A mower's castor wheel turns on two ball bearings and needs an axle that carries them between the arms of a fork, and can be taken out to change the wheel. From the wheel's middle plane, the bearings (8 mm bore) lie 5 to 12 mm out on each side, with a 10 mm spacer between their inner rings, outer spacers follow to 14.3, and the fork's arms run from 14.5 to 18.1 mm with 8.1 mm holes. It carries 93 N upward or 130 N rearward, wet and dirty, and 40,000 are wanted a year.

The bearings set the diameter, and strength doesn't. Under the 130 N, 65 N acts at each bearing, about 8 mm from the middle of the arm: 65 x 8 / 50 = 10 MPa. I make the shank 7.96 mm, which slides through the bearings by hand.

A screw would clamp the plastic arms against the row of spacers and inner rings. The wheel would still turn, but the plastic would creep and the screw lose its grip. A headed pin with a clip needs no grip. The head is 12 mm across and 2.5 thick, and a rolled groove at the other end takes a spring clip. Between head and clip are 36.5 mm for a fork 36.2 wide, so nothing is squeezed. The pin is 42 mm long overall, with a chamfered end to find the holes. Stainless wire, headed and rolled, leaves no chips and needs no plating.

The part in OpenSCAD (millimetres):

```openscad
// Castor pin.

$fn = 96;

FORK_GAP = 29;
FORK_T = 3.6;

CLIP_GROOVE = 7;  // DIN 6799 7
CLIP_T = 0.9;
PIN_HEAD = -(FORK_GAP / 2 + FORK_T + 0.1);
PIN_CLIP = FORK_GAP / 2 + FORK_T + 0.2;
PIN_PROFILE = [
    [0, PIN_HEAD - 2.5],
    [5.5, PIN_HEAD - 2.5],
    [6, PIN_HEAD - 2],
    [6, PIN_HEAD],
    [3.98, PIN_HEAD],
    [3.98, PIN_CLIP + 2.5],
    [3.5, PIN_CLIP + 3],
    [0, PIN_CLIP + 3]
];

module clip_groove() {
    translate([0, 0, PIN_CLIP])
        linear_extrude(CLIP_T + 0.05)
            difference() {
                circle(5);
                circle(CLIP_GROOVE / 2);
            }
}

module pin() {
    difference() {
        rotate_extrude() polygon(PIN_PROFILE);
        clip_groove();
    }
}

pin();
```
